- Lets nitrogen into a wafer pod and stops it flowing back.
- Datum: the upper face of the web that it sits on, z 0; gas flows upward.
- The web is 1.5 mm thick, with a 3 mm hole in its centre and six 2.6 mm gas holes on an 8.4 mm circle.
- Space above the web: 14.8 mm across and 6.5 mm high. Below it: the same.
- It must open below 10 mbar and close by itself, without a separate spring.
- Pushed in by hand and held without glue; replaceable.
- Medium: dry nitrogen and traces of acid gas. The pod is dried at 70 °C.
- Number: 100,000 a year, two in each pod.

At 10 mbar there is very little force to work with: 1,000 Pa on a 12.6 mm circle gives 0.12 N. A thin rubber umbrella can open on that and spring back by itself. I press it from FKM, which resists the acid traces.

The umbrella is 13.6 mm across and about 0.7 mm thick. Its rim touches outside the gas holes, which end at 11 mm diameter. When free, the rim hangs 0.4 mm below the web's face, so fitting the valve lifts it and preloads the seal. I estimate that it opens at about 8 mbar; this must be tested, since small thickness errors change it a lot.

The stem is 3 mm thick, with a 3.8 mm bead that squeezes through the hole and holds below the web. The stem tapers past the bead to start it in the hole. The bead is small enough to strip from the mould.

The model, in FreeCAD:

```python
"""Umbrella valve. An umbrella, drawn free: the seat lifts its rim, and it opens at about 8 mbar. A bead on the stem holds it. Here z 0 is the middle of the web, so the brief's datum, the web's upper face, is at z 0.75."""

import FreeCAD as App
import Part
from FreeCAD import Vector

CAGE_WALL = 1.5
STEM_D = 3

seat, stem = CAGE_WALL / 2, STEM_D / 2
points = [
    (0, -seat - 3),
    (stem - 0.4, -seat - 3),
    (stem + 0.4, -seat - 0.5),
    (stem, -seat),
    (stem, seat + 0.9),
    (6, seat + 0.05),
    (6.3, seat - 0.4),
    (6.8, seat - 0.4),
    (6.8, seat + 0.55),
    (stem, seat + 1.6),
    (0, seat + 1.6),
]
profile = Part.Face(Part.makePolygon([Vector(x, 0, z) for x, z in points + points[:1]]))
part = profile.revolve(Vector(0, 0, 0), Vector(0, 0, 1), 360)

result = part
Part.show(result)
```
